- Turns a key's quarter turn into the 8.5 mm slide of a lock bolt in a server bezel.
- Datum: the lock's axis, z 0 at the spindle's shoulder, z back toward the server; x points at the bolt's fork in the locked position.
- Spindle: stub 5.5 mm across with two flats 4 mm apart, square to x, 1.5 mm high. An M2.5 screw with a 6 mm washer holds the cam down.
- Fork: slot 2.7 mm wide in 1.2 mm sheet, which lies 0.2 mm in front of z 0 and is otherwise free to lift. The bolt slides square to this slot, on a line at 45 degrees to x.
- Stop: a fixed lug on the lock, 1.2 mm wide at radius 4.7, up to z 1.6. Seen from the cam, its two round ends are centred at 90 and 140 degrees when locked and at 180 and 230 when open, counted from x. The cam must stop against it at both ends.
- Room: 20 mm across.
- 100,000 a year, indoors, hand torque only.

A slide of 8.5 mm in 90 degrees fixes the crank: 8.5 / (2 × sin 45°) = 6 mm. The pin is 2.5 mm across and 1.4 mm long, enough to pass through the fork's sheet.

The shape is a disc with a pin, a flatted hole and a curved slot, all along one axis. That suits zinc die casting, which makes them in one shot with no machining. It is tumbled and painted.

- The disc is 15.5 mm across and 1.6 mm thick. It reaches past the pin on all sides, so it covers the fork and keeps it from lifting off.
- The slot is 1.6 mm wide and long enough for the lug plus 90 degrees, so its two ends are the stops.
- The flatted hole has 0.1 mm of play on the stub and carries the torque, so the screw only holds the cam down.

The model, in FreeCAD:

```python
"""Lock cam. A disc with a crank pin toward the front. It covers the bolt's fork, which it traps against the lock's body."""

import FreeCAD as App
import Part
from FreeCAD import Vector
from math import cos, degrees, radians, sin, sqrt, tan

DRAFT = 1
PLAY = 0.1
GAP = 0.2
STEEL = 1.2
LOCK_TURN = 90
STUB_D = 5.5
STUB_FLATS = 4
STOP_R, STOP_W, STOP_ARC = 4.7, 1.2, (-45, 5)  # a lug on the lock's body, inside the root of its thread, runs in a slot of the cam; STOP_ARC and CAM_ANGLE are counted from the bezel's length, not from the cam's x
CAM_D, CAM_T, CAM_ANGLE = 15.5, 1.6, 225
CRANK_R, CRANK_D = 6, 2.5  # the cam's pin


def post(d, z0, z1, draft=DRAFT / 2):
    """A round boss, pin or cored hole, d across at z1 and wider at z0."""
    h = abs(z1 - z0)
    return Part.makeCone(d / 2 + h * tan(radians(draft)), d / 2, h, Vector(0, 0, z0), Vector(0, 0, z1 - z0))


def double_d(d, flats, z):
    x, y = flats / 2, sqrt(d**2 - flats**2) / 2
    a, b, c, e = Vector(x, -y, z), Vector(x, y, z), Vector(-x, y, z), Vector(-x, -y, z)
    return Part.Wire([
        Part.LineSegment(a, b).toShape(),
        Part.Arc(b, Vector(0, d / 2, z), c).toShape(),
        Part.LineSegment(c, e).toShape(),
        Part.Arc(e, Vector(0, -d / 2, z), a).toShape(),
    ])


def slot_arc(r, w, start, end, z):
    """A round-ended slot, w wide, along an arc from start to end degrees."""

    def at(radius, angle, along=0):
        a = radians(angle)
        return Vector(radius * cos(a) - along * sin(a), radius * sin(a) + along * cos(a), z)

    inner, outer, middle = r - w / 2, r + w / 2, (start + end) / 2
    return Part.Wire([
        Part.Arc(at(outer, start), at(outer, middle), at(outer, end)).toShape(),
        Part.Arc(at(outer, end), at(r, end, w / 2), at(inner, end)).toShape(),
        Part.Arc(at(inner, end), at(inner, middle), at(inner, start)).toShape(),
        Part.Arc(at(inner, start), at(r, start, -w / 2), at(outer, start)).toShape(),
    ])


play = degrees(GAP / STOP_R)
start = STOP_ARC[0] - CAM_ANGLE + play
end = STOP_ARC[1] - CAM_ANGLE + LOCK_TURN - play
widening = 2 * CAM_T * tan(radians(DRAFT))  # both openings are wider at the top

stub_hole = Part.makeLoft(
    [
        double_d(STUB_D + PLAY, STUB_FLATS + PLAY, 0),
        double_d(STUB_D + PLAY + widening, STUB_FLATS + PLAY + widening, CAM_T),
    ],
    True,
    True,
)
stop_slot = Part.makeLoft(
    [
        slot_arc(STOP_R, STOP_W + 2 * GAP, start, end, 0),
        slot_arc(STOP_R, STOP_W + 2 * GAP + widening, start, end, CAM_T),
    ],
    True,
    True,
)

cam = (
    post(CAM_D, 0, CAM_T, 2 * DRAFT)
    .fuse(post(CRANK_D, 0, -STEEL - GAP, DRAFT).translated(Vector(CRANK_R, 0, 0)))
    .cut(stub_hole)
    .cut(stop_slot)
)

result = cam
Part.show(result)
```
